The battery of our drone needs a tray: 212 x 91 x 66 mm, 2.65 kg, changed after every flight.

Datum: the tray's centre, x forward.

- It rests on two cross channels, 12 mm wide, at x = ±66, with M4 screws at y = ±77.5.
- The battery lies centred along x on 3 mm foam. Two 20 mm straps pass round battery and tray at x = ±87.
- Fore and aft the battery must be stopped against 10 g, 260 N, through 3 mm pads 14 mm high and 20 mm wide.
- A satellite receiver stands on two M3 posts at x = ±14, y = 80.
- A cord is knotted through at x = 66, y = -62.

The tray goes in from above through a round opening of 252 mm. Keep it light. 200 a year.

I cut the tray from 1.5 mm 5052-H32, which bends without cracking, and make the stops from the same sheet. At 200 a year that needs no die.

Two rails, 24 mm wide at the ends and 16 mm in the middle, run under the battery's long edges, and two 14 mm bars lie over the channels, so the weight goes straight down there. The middle is open, 118 x 59 mm, which saves 28 g. An ear carries the receiver's posts. The straps pass between bars and stops.

The rail ends turn up as four lugs, 22 mm high, 109 mm from the centre: half the battery plus a pad. The farthest corners lie 120 mm out, so the tray passes the opening.

At 10 g two lugs share 260 N about 14 mm above the tray. The foot of the bend sees some 210 MPa, just over the sheet's yield of 193. A full 10 g knock may therefore leave a slight set, but the lugs will hold, and the straps' friction takes a share.

The model, in build123d:

```python
"""Deck. The ends of its rails are bent up as lugs, which stop the battery fore and aft against 10 g."""

from build123d import *

CLEAR = {3: 3.4, 4: 4.5}
STAY_Y = -62
LEG_TOP_SPACING = 110
SADDLE_BOLT_SPACING = 22
RAIL_SPACING = 155
DECK_T = 1.5
DECK_RAIL_W = 24
DECK_BAR_W = 14
DECK_WAIST_W = 16
DECK_CORNER = 3
LUG_H = 22
LUG_PAD = (14, 20, 3)
MAST_EAR = (38, 86)
BATTERY = (212, 91, 66)
GNSS_AT = (0, 92)
GNSS_FEET = [(-14, -12), (14, -12)]
BEARER_X, BEARER_L = (LEG_TOP_SPACING + SADDLE_BOLT_SPACING) / 2, RAIL_SPACING + DECK_BAR_W
LUG_X, DECK_RAIL_Y = BATTERY[0] / 2 + LUG_PAD[2], (BATTERY[1] - DECK_RAIL_W) / 2


def corners(width, length):
    return [(sx * width / 2, sy * length / 2) for sx, sy in ((1, 1), (-1, 1), (-1, -1), (1, -1))]


DECK_POSTS = corners(2 * BEARER_X, RAIL_SPACING)
STAY_HOLE = (BEARER_X, STAY_Y)
GNSS_POSTS = [(GNSS_AT[0] + x, GNSS_AT[1] + y) for x, y in GNSS_FEET]


def deck_outline(end):
    """Two rails under the battery that run out to x = end, two bars over the bearers, and an ear for the satellite receiver's posts."""
    with BuildSketch() as outline:
        with GridLocations(0, 2 * DECK_RAIL_Y, 1, 2):
            Rectangle(2 * end, DECK_RAIL_W)
        with GridLocations(2 * BEARER_X, 0, 2, 1):
            Rectangle(DECK_BAR_W, BEARER_L)
        Rectangle(*MAST_EAR, align=(Align.CENTER, Align.MIN))
        Rectangle(2 * BEARER_X - DECK_BAR_W, BATTERY[1] - 2 * DECK_WAIST_W, mode=Mode.SUBTRACT)
        fillet(outline.vertices().filter_by_position(Axis.X, 1 - end, end - 1), DECK_CORNER)
        for d, places in ((CLEAR[4], DECK_POSTS), (CLEAR[3], [*GNSS_POSTS, STAY_HOLE])):
            with Locations(places):
                Circle(d / 2, mode=Mode.SUBTRACT)
    return outline.sketch


with BuildPart() as lug:
    with BuildSketch(Plane.XZ):
        with Locations((-DECK_T, 2 * DECK_T)):
            Circle(2 * DECK_T)
            Circle(DECK_T, mode=Mode.SUBTRACT)
            Rectangle(3 * DECK_T, 3 * DECK_T, align=(Align.MIN, Align.MAX), mode=Mode.INTERSECT)
        with Locations((0, 2 * DECK_T)):
            Rectangle(DECK_T, LUG_H - DECK_T, align=Align.MIN)
    extrude(amount=DECK_RAIL_W / 2, both=True)
    fillet(lug.edges().filter_by(Axis.X).group_by(Axis.Z)[-1], DECK_CORNER)
with BuildPart() as deck:
    extrude(deck_outline(LUG_X - DECK_T), amount=DECK_T)
    with PolarLocations(LUG_X, 2), GridLocations(0, 2 * DECK_RAIL_Y, 1, 2):
        add(lug.part)

result = deck.part
```
